Two identical bearings, 34.5 mm apart over their outer faces, guide the measuring slide of a hand-held instrument; we need 4,000 a year.

Datum is the slide's centre. The slide is ground stainless, 2 mm thick and 12 mm high. A strip 8 mm high and 0.8 mm thick is glued to the middle of its front face and must pass freely. Height play shows up as a reading error, so hold it to 0.05 mm; a brake takes up side play.

Each bearing drops from above into a pocket 3.1 mm long, reaching 2.25 mm in front of the datum and 7.55 mm behind it, with its floor 11.2 mm below. At the front bearing a 4 mm shaft lies half sunk in that floor, 2 mm behind the datum, and needs a cap that lets it turn. From above, a 1.4 mm rib, 4.7 mm behind the datum, comes down to 6.87 mm above the datum and has to hold the bearing down. Side load reaches 40 N. No grease.

Acetal runs dry on ground steel, and the outline is a plain profile 3 mm thick, so it is moulded along the slide's direction. Moulding alone won't hold 0.05 mm of play on a 12 mm slot. The slot is moulded with stock left in its height and then broached to 12.04 mm.

Side play is 0.15 mm, as the brake takes it up. The front is open over 8.6 mm for the strip, which leaves a lip 1.7 mm high above and below. Under 40 N each lip takes 20 N and bends at its 1.1 mm root with about 20 x 0.86 / 0.63 = 27 MPa, which acetal bears.

The foot has a half-round notch of 4.15 mm that caps the shaft. The head has a keyway 1.45 mm wide with a chamfered mouth to find the rib. Its floor is 6.67 mm above the datum and carries a pointed ridge along its middle, 0.4 mm high and 0.3 mm wide at its base, for the rib to crush. The rib holds the bearing down and keeps it from shifting sideways. Bearing, pocket and rib are three mouldings, and at 0.05 mm each they can be out by 0.15 mm together. A plain floor at 6.9 mm, which the rib presses by only 0.03 mm, could leave the bearing up to 0.12 mm loose and break the 0.05 mm limit on height play. The ridge's point stands at 7.07 mm, so the rib presses it by 0.2 mm, give or take 0.15 mm: by 0.05 mm at the least, and at 0.35 mm the rib still clears the floor.

CAD program (CadQuery, mm):

```python
"""Bearing. A C round the slide; its foot caps the shaft and its head takes the rib.

X points to the back, Y up and Z along the slide. The datum, the slide's centre, lies at X 0, Y 19.
"""

import cadquery as cq

RIB = 1.4
SLIDE_Z = 13
SLIDE_H = 12
SLIDE_T = 2
SCALE_W = 8
BEARING_T = 3
BEARING_TOP = 27.4
BEARING_BACK = 7.5
KEYWAY_Y = 4.7
GUIDE_PLAY, SIDE_PLAY, KEYWAY_DEPTH = 0.04, 0.15, 1.73
RIDGE_H, RIDGE_W = 0.4, 0.3  # on the keyway's floor, for the rib to crush
LEAD_Y = 2
LEAD_Z = 7.8
LEAD_D = 4
BOARD_Y = -2.2
play = GUIDE_PLAY

bearing = (
    cq.Workplane("XY")
    .moveTo(BOARD_Y, LEAD_Z)
    .rect(BEARING_BACK - BOARD_Y, BEARING_TOP - LEAD_Z, centered=False)
    .extrude(BEARING_T)
    .moveTo(0, SLIDE_Z + SLIDE_H / 2)
    .rect(SLIDE_T + SIDE_PLAY, SLIDE_H + play)
    .cutBlind(BEARING_T)
    .moveTo(-3, SLIDE_Z + SLIDE_H / 2)
    .rect(6, SCALE_W + 0.6)
    .cutBlind(BEARING_T)
    .moveTo(LEAD_Y, LEAD_Z)
    .circle((LEAD_D + SIDE_PLAY) / 2)
    .cutBlind(BEARING_T)
    .moveTo(KEYWAY_Y, BEARING_TOP)
    .rect(RIB + 0.05, 2 * KEYWAY_DEPTH)
    .cutBlind(BEARING_T)
    .moveTo(KEYWAY_Y, BEARING_TOP)
    .polygon(4, RIB + 1)
    .cutBlind(BEARING_T)
    .moveTo(KEYWAY_Y - RIDGE_W / 2, BEARING_TOP - KEYWAY_DEPTH)
    .lineTo(KEYWAY_Y + RIDGE_W / 2, BEARING_TOP - KEYWAY_DEPTH)
    .lineTo(KEYWAY_Y, BEARING_TOP - KEYWAY_DEPTH + RIDGE_H)
    .close()
    .extrude(BEARING_T)
)

result = bearing
```
